- The moving half of a plain hinge. One figure has five alike: in its jaw, its two flanks and its tail.
- It turns on a 16 mm pin between two fork arms 117 mm apart. The fork's back is 45 mm from the pin's axis.
- At each end sits a bought flanged bush: 16 bore, 22 outside, 13 long in its seat, with a flange 28 across and 3 thick. It is a press fit.
- Levers, ribs and tubes are welded round its outside. The widest is a tube 50 mm high at mid-length.
- Worst load, in the tail: a moment of about 700 N m that tries to tip the hinge off its pin.
- It swings slowly, up to 15° each way, in damp air. 60 a year.

Its length follows from the fork: 110 mm and two 3 mm bush flanges make 116, which leaves 1 mm of play in 117.

The tipping moment becomes a pair of forces at the bushes, whose middles are 100 mm apart: 7 kN each. From there to the edge of the welded tube is 25 mm, so the knuckle bends with 175 N m. At 32 mm outside and 22 mm inside (2,500 mm³) that is 70 MPa, which lets it be mild steel that welds without trouble.

It is sawn from bar, then faced and bored on a lathe. The 22 mm bore runs straight through, so both bush seats are in line and one reamer finishes them, to H7 for the press fit. That is done after welding, because the heat pulls the bore out of round. Edges are chamfered 0.5 mm to lead the bushes in.

The part in OpenSCAD (millimetres):

```openscad
// Knuckle.

$fn = 96;

LEAD_IN = 0.5;
BUSH_D = 22;  // the bore is reamed H7 for pressed bushes

d = 32;
bore = BUSH_D;
length = 110;

rotate_extrude()
    polygon([
        [bore / 2 + LEAD_IN, 0],
        [d / 2 - LEAD_IN, 0],
        [d / 2, LEAD_IN],
        [d / 2, length - LEAD_IN],
        [d / 2 - LEAD_IN, length],
        [bore / 2 + LEAD_IN, length],
        [bore / 2, length - LEAD_IN],
        [bore / 2, LEAD_IN]
    ]);
```
